This ring finishes the lower edge of a white radiator dial and ends its turn. Heights are from the valve's seat with the dial at its 20 °C mark; angles run anticlockwise from the pointer.

The dial offers a tongue from 28.5 to 32.5, 52 mm across, with a bead to 52.9 mm at 30. Three notches, 3.1 wide, at 192°, 215° and 238°, go up to 32.2. Outside, the dial is 55.2 mm across at 32.5.

A fixed block, 36° wide and centred on 0°, spans radius 21 to 23.3 and height 17.1 to 24. It must stop the ring after 170° clockwise and 100° anticlockwise, at 8 Nm. The dial sinks 3.1 mm on the way clockwise and rises 1.8 mm on the way back.

Inside, clear a 41.2 mm cage ring above 24.1. The pointer's arm passes underneath, its top at 14.2, then curves up at a 5.1 mm radius and stands outside the ring, its inner face at 28.8 mm radius, up to 23.5. Expect sunlight. Make 500,000 a year.

A turn of 270° and a block of 36° leave 54° for the lug, centred at 215°. It runs from 15.7 to 27, so that in spite of the dial's rise and fall it still meets the block over about 6.5 mm of height at either end. At 22 mm radius 8 Nm is 360 N, or about 24 MPa on 15 mm² of contact. The lug's wall is about 2.5 mm thick and is braced to the ring at both ends. It starts at 20.9 mm radius, 0.3 mm clear of the cage.

Three dogs, 3 mm wide, stand right behind the lug in the dial's notches, so the load goes straight into the dial and not through the snap. That snap is a groove 0.4 mm deep, shallow enough to strip off the mould's core.

The ring is moulded in ASA, for daylight. Outside, it curves in from 55.2 mm at the joint to 49.8 mm at its lower edge. That edge is at 18.6, so it still clears the pointer's arm by about 1.1 mm when the dial is lowest.

The part in FreeCAD (millimetres):

```python
"""Skirt ring."""

import math
import FreeCAD as App
import Part
from FreeCAD import Vector

PLAY, FIT = 0.3, 0.1  # a side, between moulded pieces that move, and that are snapped together
STOP_R = 23.3
STOP_ARC = 36
TURN_SHUT, TURN_OPEN = -170, 100  # from the 20 C mark to 4.5 C and to 29 C
CAGE_R = 20.6
SEAM_Z = 32.5
SEAM_R = 27.6
TONGUE_Z, TONGUE_R, TONGUE_BORE, BEAD_Z, BEAD = 28.5, 26, 24.8, 30, 0.45
SKIRT_Z, SKIRT_R, SKIRT_KNEE, SEAM_BREAK = 18.6, 24.9, (26.7, 22), 0.2
SKIRT_BORE, LUG_R, LUG_T, LUG_Z, LUG_FLOOR, LUG_TOP = STOP_R + 2 * PLAY, CAGE_R + PLAY, 2.6, 15.7, 21.2, 27
LUG_ARC, LUG_ANGLE = 360 - (TURN_OPEN - TURN_SHUT) - STOP_ARC, 180 - (TURN_OPEN + TURN_SHUT) / 2
DOG_ANGLES, DOG_W, DOG_TOP = [LUG_ANGLE + step for step in (-23, 0, 23)], 3, 31.9  # they stand behind the lug, and pass its load straight to the handwheel

ORIGIN, AXIS = Vector(0, 0, 0), Vector(0, 0, 1)


def rise(length, degrees=0.6):
    """What a draft or slope adds over a length."""
    return length * math.tan(math.radians(degrees))


def turned(points, arc=360):
    """An (r, z) outline revolved about z: a ring, or a sector centred on +x."""
    outline = Part.makePolygon([Vector(r, 0, z) for r, z in points + points[:1]])
    return Part.Face(outline).revolve(ORIGIN, AXIS, arc).rotated(ORIGIN, AXIS, -arc / 2)


def bar(r0, r1, points):
    """A (y, z) outline extruded along x."""
    outline = Part.makePolygon([Vector(r0, y, z) for y, z in points + points[:1]])
    return Part.Face(outline).extrude(Vector(r1 - r0, 0, 0))


def fingers(points, width, z0, z1, angles, draft=0.6):
    """Pieces of a ring, cut to the width of radial bars, so wide at z0, and narrowing toward z1."""
    narrow = width / 2 - rise(abs(z1 - z0), draft)
    spoke = bar(1, SEAM_R, [(-width / 2, z0), (width / 2, z0), (narrow, z1), (-narrow, z1)])
    finger = turned(points, 120).common(spoke)
    return [finger.rotated(ORIGIN, AXIS, angle) for angle in angles]


bore = TONGUE_R + FIT

# The lug's sector, with drafted ends above the skirt's lower edge
side = bar(0, SEAM_R, [(-SEAM_R, LUG_Z), (0, LUG_Z), (0, SKIRT_Z), (-rise(TONGUE_Z - SKIRT_Z), TONGUE_Z), (-SEAM_R, TONGUE_Z)])
other_side = side.mirror(ORIGIN, Vector(0, 1, 0))
sector = side.rotated(ORIGIN, AXIS, LUG_ARC / 2).common(other_side.rotated(ORIGIN, AXIS, -LUG_ARC / 2))

# A curved wall on a floor, braced to the ring at both ends
inner, outer, knee = LUG_R + FIT, LUG_R + LUG_T, (SKIRT_KNEE[0] - 1, SKIRT_KNEE[1])
lug = turned([(LUG_R, LUG_Z), (SKIRT_BORE, LUG_Z), (SKIRT_R - 0.2, SKIRT_Z), (SKIRT_R, LUG_FLOOR), (outer, LUG_FLOOR), (outer - FIT, LUG_TOP), (inner, LUG_TOP)], 120)
braces = fingers([(inner + 1, SKIRT_Z), (SKIRT_R - 0.5, SKIRT_Z + 0.5), knee, (bore + 0.4, TONGUE_Z - 0.5), (TONGUE_BORE, TONGUE_Z - 0.5), (inner + 1, LUG_TOP)],
                 2 * DOG_W, SKIRT_Z, TONGUE_Z, (-LUG_ARC / 2, LUG_ARC / 2))
lug = lug.fuse(braces).common(sector)

curve = Part.BSplineCurve()
curve.interpolate(
    Points=[Vector(r, 0, z) for r, z in [(SKIRT_R, SKIRT_Z), SKIRT_KNEE, (SEAM_R, SEAM_Z - SEAM_BREAK)]],
    InitialTangent=Vector(1, 0, 1.2),
    FinalTangent=Vector(0.02, 0, 1),
)
inside = Part.makePolygon([Vector(r, 0, z) for r, z in [
    (SEAM_R, SEAM_Z - SEAM_BREAK), (SEAM_R - SEAM_BREAK, SEAM_Z), (bore + 0.3, SEAM_Z), (bore, SEAM_Z - 0.6), (bore, BEAD_Z + 0.25), (bore + BEAD - 0.05, BEAD_Z),
    (bore + BEAD - 0.05, BEAD_Z - 0.4), (bore - 0.2, TONGUE_Z - 0.2), (SKIRT_R, SKIRT_KNEE[1] + 0.6), (SKIRT_BORE + 0.6, LUG_FLOOR), (SKIRT_BORE, SKIRT_Z + 0.8),
    (SKIRT_BORE, SKIRT_Z), (SKIRT_R, SKIRT_Z),
]])
skirt = Part.Face(Part.Wire([curve.toShape()] + inside.Edges)).revolve(ORIGIN, AXIS, 360)

# Lug that ends the turn at the socket's block, and dogs that key the ring to the handwheel
lug = lug.rotated(ORIGIN, AXIS, LUG_ANGLE)
dogs = fingers([(TONGUE_BORE, SKIRT_KNEE[1]), (bore + 0.7, TONGUE_Z), (bore + 0.7, DOG_TOP), (TONGUE_BORE + FIT, DOG_TOP)], DOG_W, SKIRT_KNEE[1], DOG_TOP, DOG_ANGLES)

result = skirt.fuse([lug] + dogs).removeSplitter()
Part.show(result)
```
